Our robot's wrist bends between two supports: a reducer on one side and, on the other, a trunnion that you will design. A drive spindle runs through its middle. 150 a year.

Measure along the bend axis from the wrist's centre. The wrist head has a 60 mm bore, open at its top face at 66 mm and 36 mm deep. Outside the head, the swinging body brings a 61812 ball bearing, 60 by 78 by 10 mm, which lies from 73 to 83 mm. Nothing may pass 83 mm.

Inside, the spindle needs two 30203 tapered bearings, 17 by 40 by 13.25 mm, back to back: one from 48.5 to 61.75 mm, the other from 63.5 to 76.75 mm. Their outer rings must be held apart.

The radial load is about 10 kN, shared with the reducer. The head is a grease room.

This is a sleeve with four seats that must share one axis, so it is turned from C45 and ground outside and inside in one holding.

The lower end is 60.03 mm across, pressed 22 mm deep into the head. A 65 mm collar, 7 mm long, stops it on the head's face and gives the ball bearing its shoulder. Above the collar the seat is 60.012 mm, a light press for the inner ring.

The bore is 39.988 mm right through, so both tapered cups press in. Between them goes a 1.75 mm circlip in a groove 42.5 across and 1.85 wide, starting at 61.75 mm. Both cups bear on it, which saves an inner shoulder and lets one straight bore be ground.

The wall is 10 mm, and 8.8 at the groove. 10 kN acting 12 mm outside the head bends it by less than 10 MPa, so stiffness and the seats decide its size.

The model, in build123d:

```python
"""Quill. The bend axis' support trunnion; the twist drive runs through it"""

from typing import NamedTuple
from build123d import *

LEAD_IN = 0.5  # chamfer on turned ends
SEAT = 0.012
FLOATS = 0.02
HOUSED = 0.012
SMALL_PRESS = 0.03
PITCH = {3: 0.5, 4: 0.7, 5: 0.8, 6: 1, 8: 1.25, 10: 1.5, 12: 1.75, 16: 2, 20: 2.5, 24: 3}
TAP_DRILL = {3: 2.5, 4: 3.3, 5: 4.2, 6: 5, 8: 6.8, 10: 8.5, 12: 10.2, 16: 14, 20: 17.5, 24: 21}
DOWN_FROM = (Align.CENTER, Align.CENTER, Align.MAX)


class Clip(NamedTuple):
    """A circlip, DIN 471 or DIN 472, and its groove."""
    inside: float
    outside: float
    thickness: float
    groove: float


BORE_CLIP = Clip(34, 42.5, 1.75, 1.85)
SPINDLE_BEARING = (17, 40, 13.25)  # 30203
QUILL_BEARING = (60, 78, 10)  # 61812
HEAD_TOP = 66
SPINDLE_BEARING_Z = 48.5
BORE_CLIP_Z = SPINDLE_BEARING_Z + SPINDLE_BEARING[2]
QUILL_SPAN, QUILL_BEARING_Z = (44, 83), 73


def stepped(start, outside, inside=(), lead_in=LEAD_IN, cones=()):
    """The profile of a turned piece: diameters, each with the z where it ends, and a lead-in on every corner.
    cones gives a corner, by its diameter and z, a longer one: across, along."""
    def side(steps):
        starts = [start] + [z for _, z in steps]
        return [(d / 2, z) for (d, end), begin in zip(steps, starts) for z in (begin, end)]

    points = [Vector(*p) for p in side(outside) + side(inside or [(0, outside[-1][1])])[::-1]]
    profile = []
    for before, p, after in zip(points[-1:] + points, points, points[1:] + points[:1]):
        into, onward = p - before, after - p
        cone = dict(cones).get((2 * p.X, p.Y))
        if cone or p.X > 0 and into.cross(onward).Z > 0 and min(into.length, onward.length) > 2 * lead_in > 0:
            across, along = cone or (lead_in, lead_in)
            profile += [p + leg.normalized() * (along if leg.Y else across) for leg in (-into, onward)]
        else:
            profile.append(p)
    return [(p.X, p.Y) for p in profile]


def bore(places, d, depth):
    with Locations(*places):
        Cylinder(d / 2, depth, align=DOWN_FROM, mode=Mode.SUBTRACT)


def housing(bearing, pressed=False):
    return bearing[1] - HOUSED if pressed else bearing[1] + FLOATS


def drill(*patterns):
    for pattern in patterns:
        if pattern.kind == "tapped":
            bore(pattern.places, TAP_DRILL[pattern.d], pattern.depth + 2 * PITCH[pattern.d])
        bore(pattern.places, pattern.d, pattern.depth)


def bore_groove(clip, z, x=0):
    bore([Pos(x, 0, z + clip.groove)], clip.outside, clip.groove)


def turned(profile, *patterns):
    with BuildPart() as part:
        with BuildSketch(Plane.XZ):
            Polygon(*profile, align=None)
        revolve(axis=Axis.Z)
        drill(*patterns)
    return part.part


QUILL_PROFILE = stepped(QUILL_SPAN[0], [(QUILL_BEARING[0] + SMALL_PRESS, HEAD_TOP), (QUILL_BEARING[0] + 5, QUILL_BEARING_Z), (QUILL_BEARING[0] + SEAT, QUILL_SPAN[1])],
                        [(housing(SPINDLE_BEARING, pressed=True), QUILL_SPAN[1])])

with BuildPart() as part:
    add(turned(QUILL_PROFILE))
    bore_groove(BORE_CLIP, BORE_CLIP_Z)

result = part.part
```
